On top of a robot's elbow sits a machined pad, 88 mm wide and 99 mm long, with four M8 threads at ±31 mm across and ±37 mm along from its centre. This part rests on it and carries a steel mast and a wire feeder. The mast, a 25 mm tube, is welded on 39.5 mm behind the pad's centre, with an upright plate 126 mm wide just in front of it; a hose pulls the mast forward with 150 N, 505 mm up. The feeder weighs 3.7 kg, stands 72 to 108 mm to the right, seen from the front, and 80 to 215 mm behind, and has M6 threads in its base at 80 and 100 mm right, 110.5 and 200.5 mm behind. All of it moves with the arm, so weight counts. Make 150 a year.

Mast and upright are welded on, so this is S235, laser-cut from 6.35 mm plate and left flat.

The hose's pull gives 150 x 0.505 = 76 N·m at the mast's foot. Tipping about the pad's front edge, the two rear screws hold it with 76 / (2 x 0.0865) = 440 N each, little for M8. The plate measures 184 x 289 mm and reaches out under the feeder, which is screwed on from below.

The feeder hangs about 98 mm behind the pad: 36 N x 98 mm = 3.6 N·m. Even across the window, 126 mm of plate remain, and the stress at rest is about 4 MPa. The window, 58 x 150 mm, can therefore go, and saves 0.4 kg. A 12 mm hole under the mast vents the tube.

CAD program (CadQuery, mm):

```python
"""Mast deck. The origin lies on the elbow's axis, 317 mm below the pad's face and 155.5 mm behind the pad's centre;
x runs to the right, seen from the front, y backward and z up."""

import cadquery as cq

CLEARANCE = {6: 6.6, 8: 9}
TOP_PAD_Z = 317
TOP_PAD = (-205, -106)
DECK_T = 6.35
DECK_PLATE, DECK_WINDOW = (-66, 118, -207, 82), (-50, 8, -84, 66)
MAST_Y = -116
FEEDER = (72, 108, -75, 59)  # x from, x to, y from, y to


def oblong(u0, u1, v0, v1, r):
    """A deck-thick plate with rounded corners, standing on the pad's face."""
    return (
        cq.Workplane("XY", origin=((u0 + u1) / 2, (v0 + v1) / 2, TOP_PAD_Z))
        .rect(u1 - u0, v1 - v0)
        .extrude(DECK_T)
        .edges("|Z")
        .fillet(r)
    )


DECK_SCREWS = [(x, sum(TOP_PAD) / 2 + y) for x in (-31, 31) for y in (-37, 37)]
FEEDER_SCREWS = [(x, y) for x in (FEEDER[0] + 8, FEEDER[1] - 8) for y in (FEEDER[2] + 30, FEEDER[3] - 14)]

deck = (
    oblong(*DECK_PLATE, 8)
    .faces(">Z")
    .workplane(origin=(0, 0, 0))
    .tag("top")
    .pushPoints(DECK_SCREWS)
    .hole(CLEARANCE[8])
    .workplaneFromTagged("top")
    .pushPoints(FEEDER_SCREWS)
    .hole(CLEARANCE[6])
    .workplaneFromTagged("top")
    .pushPoints([(0, MAST_Y)])
    .hole(12)  # vents the mast
    .cut(oblong(*DECK_WINDOW, 10))
)

result = deck
```
